- Protects a sensor on the outside of an exoskeleton's left knee drive, and guides cables past it to the motor above.
- Datum: the knee's pivot, on the drive's flat lid.
- Sensor board: 42 mm fore and aft, 26 mm high, centred on the pivot; its screws end 14.3 mm off the lid. Under it a round bearing cap, 42 mm across, stands 6 mm off the lid.
- A sleeve for the thigh strut stands on the lid from 70 mm up, 23 mm to each side.
- Cables: a 10 mm loom arrives 32 mm forward, 41 mm up, and goes on as 7 mm past a point 130 mm up. A 3 mm cable leaves backward, 59 mm up.
- The motor's own cover begins 176 mm up, with a notch for the cables from 20 to 46 mm forward, which ends 203 mm up.
- M3 screw points: 17 mm back and 43 mm up; 48 mm forward and 158 mm up.
- Knocks from crutches and chairs; 100 a year.

The cables need holding as much as hiding, so the cover does both. Three saddles hold the 10, 7 and 3 mm runs down on the lid, in place of separate clips. They are 9, 6.3 and 2.6 mm deep, so they squeeze their cables by 1, 0.7 and 0.4 mm. Saddles just as deep as the cables wouldn't squeeze them, and a tug would pass on to the plugs.

The height follows from the sensor. A cover 17 mm high with a 1.6 mm wall leaves 15.4 mm inside, 1.1 mm above the board's screws. Round the pivot it is 46 mm wide. Above that it narrows to a duct in front of the sleeve, 0.3 mm clear of it, and runs to 202 mm, hollow to its end, in the notch of the motor's cover. The notch goes on to 203 mm, so a duct that stopped at 184 mm would leave 19 mm of the cables bare to knocks. From 170 mm up the duct is 2 mm wider inside, as the cables begin to turn forward to the motor there.

Both screws sit in 6.2 mm counterbores on 6 mm of material. The rear one has a full-height boss; the front one stands on a small ear outside the duct.

Saddles, duct and bosses in one shell would need a costly mould for 100 a year. I print it in PA12 from nylon powder.

CAD program (build123d, mm):

```python
"""Left knee cover. From the pivot x runs forward and y up; the origin lies 17 mm inside the lid, whose face is at z = -17, and the cover stands out toward -z. It is drawn for the right knee and mirrored at the end."""

import math
from build123d import *

CASE_HALF = 17
COVER_SCREWS = [(-17, 43), (48, 158)]
SLEEVE_Y = (70, 221)
DUCT_X, DUCT_RIB = 32, 130  # the loom's way up the knee lid, and the rib that holds it there
LOOM_D = {"root": 13, "leg": 10, "duct": 7, "foot": 3}
SQUEEZE = {"leg": 1, "duct": 0.7, "foot": 0.4}  # each saddle is this much shallower than its cable
CLEAR = {2: 2.4, 3: 3.4, 4: 4.5, 5: 5.5, 6: 6.6, 8: 9}  # ISO 273 medium
X, Y, Z = Vector(1, 0, 0), Vector(0, 1, 0), Vector(0, 0, 1)
UP = (Align.CENTER, Align.CENTER, Align.MIN)
DOWN = (Align.CENTER, Align.CENTER, Align.MAX)
CUT = Mode.SUBTRACT


def rounded(*corners, mode=Mode.ADD):
    """A polygon through corners (x, y) or (x, y, radius)."""
    points, runs = [Vector(c[0], c[1]) for c in corners], []
    for k, corner in enumerate(corners):
        here, radius = points[k], corner[2] if len(corner) > 2 else 0
        back, on = (points[k - 1] - here).normalized(), (points[(k + 1) % len(points)] - here).normalized()
        half = math.radians(back.get_angle(on)) / 2
        reach = radius / math.tan(half)
        runs.append([here + back * reach, here + (back + on).normalized() * (radius / math.sin(half) - radius), here + on * reach] if radius else [here])
    edges = []
    for run, after in zip(runs, runs[1:] + runs[:1]):
        if len(run) > 1:
            edges.append(Edge.make_three_point_arc(*run))
        if (after[0] - run[-1]).length > 1e-6:
            edges.append(Edge.make_line(run[-1], after[0]))
    face = Face(Wire(edges))
    add(face if face.normal_at().Z > 0 else -face, mode=mode)


def facing(point, out):
    return Location(Plane(origin=point, z_dir=out))


def block(x0, x1, y0, y1, z0, z1, mode=Mode.ADD):
    with Locations(((x0 + x1) / 2, (y0 + y1) / 2, (z0 + z1) / 2)):
        Box(abs(x1 - x0), abs(y1 - y0), abs(z1 - z0), mode=mode)


def boss(points, out, d, height):
    with Locations(*[facing(p, out) for p in points]):
        Cylinder(d / 2, height, align=UP)


def bore(points, out, d, depth, lead=0.0):
    """Holes into a face that looks along out, with a 45 degree lead-in."""
    with Locations(*[facing(p, out) for p in points]):
        Cylinder(d / 2, depth, align=DOWN, mode=CUT)
        if lead:
            Cone(d / 2, d / 2 + lead, lead, align=DOWN, mode=CUT)


def on_z(points, z):
    return [(x, y, z) for x, y in points]


def make_right_knee_cover():
    """Covers the knee's encoder, and leads the loom up the lid to the motor."""
    top, wall, edge = CASE_HALF + 17, 1.6, SLEEVE_HALF + 0.3
    with BuildPart() as cover:
        with BuildSketch(Plane.XY.offset(CASE_HALF)):
            rounded((-23, -23, 22), (23, -23, 22), (23, 36, 3), (43, 36, 3), (43, 150, 5), (54, 152, 3), (54, 166, 3), (45, 168), (45, 202), (edge, 202), (edge, SLEEVE_Y[0] - 0.3), (-23, SLEEVE_Y[0] - 0.3))
        extrude(amount=top - CASE_HALF)
        with BuildSketch(Plane.XY.offset(CASE_HALF)):
            rounded((wall - 23, wall - 23, 22 - wall), (23 - wall, wall - 23, 22 - wall), (23 - wall, 46), (43 - wall, 46), (43 - wall, 170), (45 - wall, 170), (45 - wall, 208), (edge + wall, 208), (edge + wall, SLEEVE_Y[0] - 2), (wall - 23, SLEEVE_Y[0] - 2))  # wider at the top, where the cables turn to the motor
        extrude(amount=top - CASE_HALF - wall, mode=CUT)
        boss([(*COVER_SCREWS[0], CASE_HALF)], Z, 10, top - CASE_HALF)
        block(-23, -15, FOOT_WIRE_Y - 6, FOOT_WIRE_Y + 6, CASE_HALF, top)
        block(edge, 43, DUCT_RIB - 2, DUCT_RIB + 2, CASE_HALF, top)
        bore(on_z(COVER_SCREWS, top), Z, CLEAR[3], 20)
        bore(on_z(COVER_SCREWS, top), Z, 6.2, top - CASE_HALF - 6)
        for size, at, along in (("leg", (DUCT_X, 41), Y), ("duct", (DUCT_X, DUCT_RIB), Y), ("foot", (-19, FOOT_WIRE_Y), X)):
            with BuildSketch(Plane(origin=(*at, CASE_HALF), x_dir=Z, z_dir=along)):  # saddles that clamp the loom to the lid
                SlotOverall(2 * (LOOM_D[size] - SQUEEZE[size]), LOOM_D[size])
            extrude(amount=6, both=True, mode=CUT)
    return cover.part


FOOT_WIRE_Y, SLEEVE_HALF = 59, 23
shape = make_right_knee_cover()
plane = Plane.XY

with BuildPart() as part:
    mirror(shape, about=plane)

result = part.part
```
